- The pin links a jack's screw to the pair of levers that tilts a vacuum glass lifter's head.
- Levers: two plates, each 12.7 mm thick, 32 mm apart, with 20 mm reamed holes.
- Screw's eye: 31 mm wide, centred between the levers, with a 20 mm PTFE-lined bore.
- Motion: the eye turns about 79 degrees on the pin in each 90 degree tilt, slowly.
- Load: 13.4 kN across the pin, and twice that in a proof test without permanent set.
- Service: a fitter must be able to take it out with hand tools.
- Surroundings: damp, with rain showers.
- 60 a year.

Bending governs this pin, not shear. Half the load acts at each lever's middle, 22.35 mm from the centre, and the eye spreads it over 31 mm. That gives 6.7 kN x 14.6 mm = 98 N m, or 125 MPa in a 19.95 mm pin. The proof load doubles it to 250 MPa, so I use heat-treated 42CrMo4, which keeps a wide margin.

The pin is turned from bar with a head 25 mm across and 5 mm thick. The grip is 58.4 mm: both levers, the gap and 1 mm of end play. Beyond it, a groove 19 mm in diameter and 1.3 mm wide takes a standard 20 mm circlip, which comes off with pliers. A 1 mm chamfer leads the tip through the lined eye. The pin is zinc plated against the damp.

The part in FreeCAD (millimetres):

```python
"""Clevis pin."""

import FreeCAD as App
import Part
from FreeCAD import Vector

PLATE_13 = 12.7
PIN = 20
PIN_PLAY = 0.05
PIN_R = (PIN - PIN_PLAY) / 2
END_PLAY = 1
CLIP_GROOVE, CLIP_WIDTH = 19, 1.3  # DIN 471, 20 x 1.2
LEVER_GAP = 32
CLEVIS_GRIP = LEVER_GAP + 2 * PLATE_13 + END_PLAY


def turned(profile):
    """Revolves a profile of (radius, z) about z."""
    points = [Vector(r, 0, z) for r, z in profile]
    face = Part.Face(Part.makePolygon(points + points[:1]))
    return face.revolve(Vector(0, 0, 0), Vector(0, 0, 1), 360)


def pin_profile(head_r, head, grip):
    groove, tip = grip + CLIP_WIDTH, grip + 5
    return [(0, -head), (head_r - 0.5, -head), (head_r, 0.5 - head), (head_r, 0), (PIN_R, 0), (PIN_R, grip), (CLIP_GROOVE / 2, grip),
            (CLIP_GROOVE / 2, groove), (PIN_R, groove), (PIN_R, tip - 1), (PIN_R - 1, tip), (0, tip)]


CLEVIS_PIN_PROFILE = pin_profile(12.5, 5, CLEVIS_GRIP)

result = turned(CLEVIS_PIN_PROFILE)
Part.show(result)
```
